- In a pallet truck's lift, this shaft makes both forks rise together. It lies across the truck and swings through 53° at each lift.
- Datum: the truck's centreline, measured along the shaft.
- It turns on two fixed pins of 25 mm, one from each end, in bushes 28 mm outside and 25 mm long. The webs that hold the pins have their inner faces at ±213.
- It carries two 20 mm levers, centred on ±169, and two 10 mm cranks, centred on ±206. All four must turn with it as one.
- A push rod passes under it at ±180 to ±200, as near as 35 mm to its axis.
- Loads: about 25 kN on each pin. With the load all on one side, up to 2.1 kN m of torque goes through the middle.
- It sits low over wet floors. 150 a year.

Twist is the main load, but the ends also have to hold bushes under 25 kN and take the levers' welds. That calls for a thick wall.

I turn it from S355, which welds well to the levers and cranks. The outside is 60 mm, which stays 5 mm clear of the push rod and leaves room for the weld beads. With a 26 mm bore, 2.1 kN m gives 2.1 million x 30/1.23 million = 51 MPa of shear.

Each end is bored to 28 mm for 28 mm of depth. The cranks are welded on right over these seats, and the welds pull them out of size and out of line. So I leave the seats undersize at first, and bore them to 28 H7 once the levers and cranks are on. The 25 mm bush fits in with a little to spare, and 16 mm of wall remains round it, under the crank.

The tube is 424 mm long between webs 426 mm apart, so it has 1 mm of play at each end. Its outer edges and the ends of its bush seats have 0.5 mm chamfers, which help the bushes in.

The model, in CadQuery:

```python
"""Torque tube."""

import cadquery as cq

BIG_BUSH_OD = 28
TORQUE_TUBE_D = 60
TORQUE_TUBE_BORE = 26
TORQUE_TUBE_HALF = 212
SHAFT_BUSH_SEAT = 28

tube = (
    cq.Workplane("XY")
    .circle(TORQUE_TUBE_D / 2)
    .circle(TORQUE_TUBE_BORE / 2)
    .extrude(TORQUE_TUBE_HALF, both=True)
    .faces(">Z")
    .workplane(origin=(0, 0, 0))
    .hole(BIG_BUSH_OD, SHAFT_BUSH_SEAT)
    .faces("<Z")
    .workplane(origin=(0, 0, 0))
    .hole(BIG_BUSH_OD, SHAFT_BUSH_SEAT)
)
tube = (
    tube.edges("%CIRCLE")
    .filter(lambda e: abs(e.Center().z) > TORQUE_TUBE_HALF - 1 or e.radius() < BIG_BUSH_OD / 2 - 0.5)
    .chamfer(0.5)
)

result = tube
```
